The levelling valves of a vibration isolation table are closed from below by a cap. It also guides the poppet that admits air, and clamps the valve's body to its foot.

- Heights count from the base plate under the valve.
- Foot: a recess 34 mm wide and 2.5 mm high, open to the base plate, with a 28 mm hole above it. The cap must not touch the base plate.
- Body: tapped M24 x 1 from 3 to 9.5 mm, then a 20 mm bore from 11.5 mm to a ceiling at 16.5 mm, with the valve seat in its middle. Supply air enters through this ceiling, 7 mm off the axis.
- Poppet: 7 mm wide and 4 mm long. Its underside moves between 2.8 and 12 mm.
- Poppet spring: 4.8 mm outside. It stands in the cap and needs its lower end at 1.5 mm.
- Pressure inside: up to 0.7 MPa, without leaks.
- The cap comes off downward for service, with the valve removed.
- 300 a year, for clean dry air at 5 to 40 °C.

One turned piece of brass C360 does all three jobs. Spigot, groove, thread and guide are cut together on the bar, so the poppet runs true to the seat.

The head is 33 mm wide and 2.3 mm thick. It bears on the foot round the 28 mm hole and stays 0.2 mm off the base plate. Sunk in its recess it offers nothing to grip, so it has two 3 mm holes for a pin spanner.

Full pressure pushes the cap out with 0.7 × π/4 × 20² = 220 N, which 4.8 mm of engaged M24 thread holds easily. An O-ring of 1.5 mm cord, squeezed to 1.2 mm, seals the 20 mm bore. It is smaller than the thread, so it passes in without being cut.

The guide is 7.3 mm wide. At its top the poppet still has 3.5 of its 4 mm inside. A 5.2 mm recess in the floor centres the spring. The spigot ends 1 mm below the ceiling, and supply air reaches the seat through that gap.

The model, in FreeCAD:

```python
"""Valve cap. Shuts the gallery, guides the poppet and draws the body onto its foot."""

from math import radians, tan

import FreeCAD as App
import Part
from FreeCAD import Vector

WELL_THREAD = 32
GROOVE_W = 2
GROOVE_H = 1.2
CAP_THREAD = 24
CAP_HEAD_D = 33
CAP_HEAD_Z = 2.5
CAP_HEAD_T = 2.3
CAP_FLOOR_Z, CAP_THREAD_TOP, CAP_TOP, CAP_PIN_D, CAP_PIN_DEPTH, CAP_PIN_PITCH = 1.5, 10, 15.5, 3, 2.5, 18
GALLERY_D = 20
CAP_PLAY = 0.1
CAP_SEAL_Z = 13.5
POPPET_BORE = 7.3
SPRING_SEAT_D = 5.2
SPRING_SEAT_H = 0.6
R18, R18_PITCH, R14, R14_PITCH = 9.73, 0.907, 13.16, 1.337  # taper pipe threads R 1/8 and R 1/4, ISO 7-1
PITCH = {3: 0.5, 4: 0.7, 5: 0.8, 6: 1, 8: 1.25, 10: 1.5, 12: 1.75, 16: 2, CAP_THREAD: 1, WELL_THREAD: 1.5, R18: R18_PITCH, R14: R14_PITCH}
RELIEF = {5: (3.7, 2), 6: (4.4, 2), 10: (7.7, 3), CAP_THREAD: (22.4, 2), WELL_THREAD: (29.7, 3)}  # diameter after DIN 76, and width
EDGE, FINE_EDGE = 0.5, 0.25  # chamfers


def drilled(d, depth, pos, axis):
    """A blind hole with the drill's point, from pos along axis."""
    hole = Part.makeCylinder(d / 2, depth, pos, axis)
    point = Part.makeCone(d / 2, 0, d / 2 / tan(radians(59)), pos + axis * depth, axis)
    return hole.fuse(point)


def threaded(d, length, pos, axis):
    """A male thread, from a shoulder at pos along axis, with its relief and its lead."""
    (relief_d, relief_w), lead = RELIEF[d], 0.7 * PITCH[d]
    relief = Part.makeCylinder(relief_d / 2, relief_w, pos, axis)
    thread = Part.makeCylinder(d / 2, length - relief_w - lead, pos + axis * relief_w, axis)
    tip = Part.makeCone(d / 2, d / 2 - lead, lead, pos + axis * (length - lead), axis)
    return relief.multiFuse([thread, tip])


def rims(part, z):
    """The round edges at height z."""
    return [e for e in part.Edges if isinstance(e.Curve, Part.Circle) and abs(e.CenterOfMass.z - z) < 0.01]


underside = CAP_HEAD_Z - CAP_HEAD_T
up = Vector(0, 0, 1)

cap = Part.makeCylinder(CAP_HEAD_D / 2, CAP_HEAD_T, Vector(0, 0, underside))
cap = cap.makeChamfer(EDGE, rims(cap, underside))
thread = threaded(CAP_THREAD, CAP_THREAD_TOP - CAP_HEAD_Z, Vector(0, 0, CAP_HEAD_Z), up)
neck = Part.makeCylinder((GALLERY_D - CAP_PLAY) / 2, CAP_TOP - CAP_THREAD_TOP, Vector(0, 0, CAP_THREAD_TOP))
cap = cap.multiFuse([thread, neck]).removeSplitter()

seat_z = CAP_FLOOR_Z + SPRING_SEAT_H
cap = cap.cut(Part.makeCylinder(POPPET_BORE / 2, CAP_TOP - seat_z, Vector(0, 0, seat_z)))
cap = cap.cut(Part.makeCylinder(SPRING_SEAT_D / 2, CAP_TOP - CAP_FLOOR_Z, Vector(0, 0, CAP_FLOOR_Z)))
cap = cap.makeChamfer(FINE_EDGE, rims(cap, CAP_TOP))

groove_base = Vector(0, 0, CAP_SEAL_Z - GROOVE_W / 2)
groove = Part.makeCylinder(GALLERY_D / 2, GROOVE_W, groove_base)
groove = groove.cut(Part.makeCylinder(GALLERY_D / 2 - GROOVE_H, GROOVE_W, groove_base))
cap = cap.cut(groove)

for x in (-CAP_PIN_PITCH / 2, CAP_PIN_PITCH / 2):  # for a pin spanner
    cap = cap.cut(drilled(CAP_PIN_D, CAP_PIN_DEPTH, Vector(x, 0, underside), up))

result = cap.removeSplitter()
Part.show(result)
```
